Four legs carry the solvent tank of a parts cleaning machine; at 20 machines a year we need 80. One design has to serve all four places.

Heights count from the top of the 5 mm sole plate on which the leg stands.

- The tank's upright side wall, 2 mm stainless 304, begins at 181 mm. The leg stands against its outside.
- A condensate trough passes over the leg, with its underside at 707 mm or higher. A 2 mm cap closes the leg's top.
- A rail for drain valves joins the inner sides of the front pair, from 43 to 94 mm.
- A cable tray lies on the front pair's outer faces, from 498 to 609 mm.
- One rear leg carries a cable stay on its outer face, at 148 mm.

I estimate the filled tank with a basket at 1,900 N. On an uneven floor two legs may carry it all. Solvent may drip on them.

With 950 N on a leg, strength is easy to get. What counts is a flat face for the wall and flat faces for rail, tray and stay. Square tube has them all: 30 x 30 x 2 mm in stainless 304, sawn to 690 mm, welded and passivated.

The leg runs up the wall for 690 - 181 = 509 mm, which spreads the load along a thin sheet. With its cap it ends at least 15 mm under the trough.

The wall hangs its load on the leg's face, 15 mm from the axis. That adds 14 N m of bending to the direct load. At the vent, 209 mm² and about 1,700 mm³ give 13 N/mm².

Sole and cap shut the tube, and hot gas would blow through the last weld. A 4 mm vent in one side prevents that. At 130 mm it is above the drain rail and below the tank's wall, so it stays open in all four places, even where it faces the tank.

CAD program (build123d, mm):

```python
"""Tank leg."""

from build123d import *

TUBE_WALL = 2
LEG = 30
WELD_VENT = 4
LEG_VENT_Z = 130
TANK_LEG_L = 690


def rod(d, z0, z1, places=((0, 0),), plane=Plane.XY, mode=Mode.ADD):
    """Round bosses from z0 to z1 over the plane."""
    with BuildSketch(plane.offset(z0), mode=Mode.PRIVATE) as section:
        with Locations(*places):
            Circle(d / 2)
    extrude(section.sketch, z1 - z0, mode=mode)


def bore(d, z0, z1, places=((0, 0),), plane=Plane.XY):
    rod(d, z0, z1, places, plane, Mode.SUBTRACT)


def block(length, width, z0, z1, places=((0, 0),), radius=0, plane=Plane.XY, mode=Mode.ADD):
    """Rectangular pads from z0 to z1 over the plane."""
    with BuildSketch(plane.offset(z0), mode=Mode.PRIVATE) as section:
        with Locations(*places):
            RectangleRounded(length, width, radius) if radius else Rectangle(length, width)
    extrude(section.sketch, z1 - z0, mode=mode)


def pocket(length, width, z0, z1, places=((0, 0),), radius=0, plane=Plane.XY):
    block(length, width, z0, z1, places, radius, plane, Mode.SUBTRACT)


def box_tube(width, height, z0, z1, plane=Plane.XY):
    block(width, height, z0, z1, radius=1.5 * TUBE_WALL, plane=plane)
    pocket(width - 2 * TUBE_WALL, height - 2 * TUBE_WALL, z0, z1, radius=TUBE_WALL / 2, plane=plane)


with BuildPart() as leg:
    box_tube(LEG, LEG, 0, TANK_LEG_L)
    bore(WELD_VENT, 0, LEG, [(0, LEG_VENT_Z)], Plane.XZ)

result = leg.part
```
